A camera drone's propeller lies on the flat top of its motor, and this part holds it down there.

- The propeller is carbon fibre. Its hub is 20 mm across and 3.5 mm thick, with two 3.2 mm holes 12 mm apart.
- The motor has two M3 threads under those holes, 4.5 mm deep from the face that the hub lies on.
- The motor's 4 mm shaft stands 1.5 mm out of the hub's top.
- The rotor lifts 21 N at its peak, with 0.4 N·m of torque, at up to 6,500 rpm. The lift pulls the hub away from the motor.
- It works outdoors in rain.
- Propellers are changed in the field with a hex key.
- 600 are needed a year.

The lift pulls the hub upward, so two screw heads alone would press on small spots of the carbon. A 20 mm disc spreads their force over the whole hub.

It is turned from 6061-T6 bar, drilled in a jig, tumbled and anodised. A round part with a plain bore suits the lathe and stays balanced.

The thickness of 2.5 mm follows from the screws. With the 3.5 mm hub it makes 6 mm, so an M3 x 10 screw enters the motor by 4 mm and doesn't reach the end of the 4.5 mm thread. The 4.2 mm bore clears the shaft, whose 1.5 mm end stays below the cap's top. The two 3.2 mm holes leave 2.4 mm of metal to the rim. At 0.4 N·m the screws see only 0.4 / 0.012 = 33 N each sideways, even without friction.

The part in CadQuery (millimetres):

```python
"""Propeller cap."""

import cadquery as cq

PROP_HUB = 20
PROP_BOLTS = 12
CAP_THICK = 2.5
CAP_BORE = 4.2

result = (
    cq.Workplane("XY")
    .circle(PROP_HUB / 2)
    .circle(CAP_BORE / 2)
    .extrude(CAP_THICK)
    .faces(">Z")
    .workplane(origin=(0, 0, CAP_THICK))
    .pushPoints([(PROP_BOLTS / 2, 0), (-PROP_BOLTS / 2, 0)])
    .hole(3.2)
)
```
